In an outdoor robot, a printed duct brings warm air to an exhaust fan, and the joint between them must not leak. The duct ends in an 84 mm square flange with a 76 mm round opening. The fan's frame is 80 mm square around a 76 mm bore, on the same axis, and its face stands parallel to the flange, 4 mm away. Both faces lean 3° from upright. The fan is fixed in the body shell and comes down from above with it, unseen by the fitter. Suction is 120 Pa at most; the air inside can pass 50 °C. One goes in each robot, 30 a year.

The fitter can't see this joint as the shell comes down, so the seal must close by itself and forgive some error in position. A soft foam ring does that: 6 mm thick when free, squeezed to 4 mm by the fan.

The lean helps. As the shell comes down, the gap closes by only 1 mm in 19, so the fan touches the foam during the last 38 mm or so and rubs it little.

I stick the foam to the duct's flange with its own adhesive back, and give it the flange's outline, 84 mm square with 4 mm corners. That is 2 mm more than the fan on every side, for a shell that lands off-centre. A 76 mm hole matches both openings and leaves no lip in the air stream, but it spoils that allowance. The fan's rim is only 2 mm wide at the middle of each side, so a shell that lands 2 mm off-centre takes the rim right off the foam on one side, and the joint leaks. So I make the hole 72 mm, and ask the duct's designer to shrink the flange's opening from 76 to 72 mm too, which backs the foam right to its edge. The rim then still has its full 2 mm on the foam when the shell is 2 mm off; the price is a 2 mm lip and a tenth of the opening's area. The lip's free foam stands up to 2 mm into the fan, whose blades start 4 mm in. Closed cells stop air seeping through. It is laser-cut from sheet.

The part in FreeCAD (millimetres):

```python
"""Duct seal. The fan slides onto it as the shell is lowered."""

import FreeCAD as App
import Part
from FreeCAD import Vector

DUCT_FLANGE = (84, 2)
DUCT_BORE = 72  # 4 less than the fan's bore: the fan's narrow rim stays on the foam when the shell lands 2 off-centre
DUCT_SEAL_T = 6

seal = Part.makeBox(DUCT_FLANGE[0], DUCT_FLANGE[0], DUCT_SEAL_T, Vector(-DUCT_FLANGE[0] / 2, -DUCT_FLANGE[0] / 2, 0))
upright = [e for e in seal.Edges if e.BoundBox.ZLength > DUCT_SEAL_T / 2]
seal = seal.makeFillet(4, upright)
seal = seal.cut(Part.makeCylinder(DUCT_BORE / 2, DUCT_SEAL_T))

result = seal
Part.show(result)
```
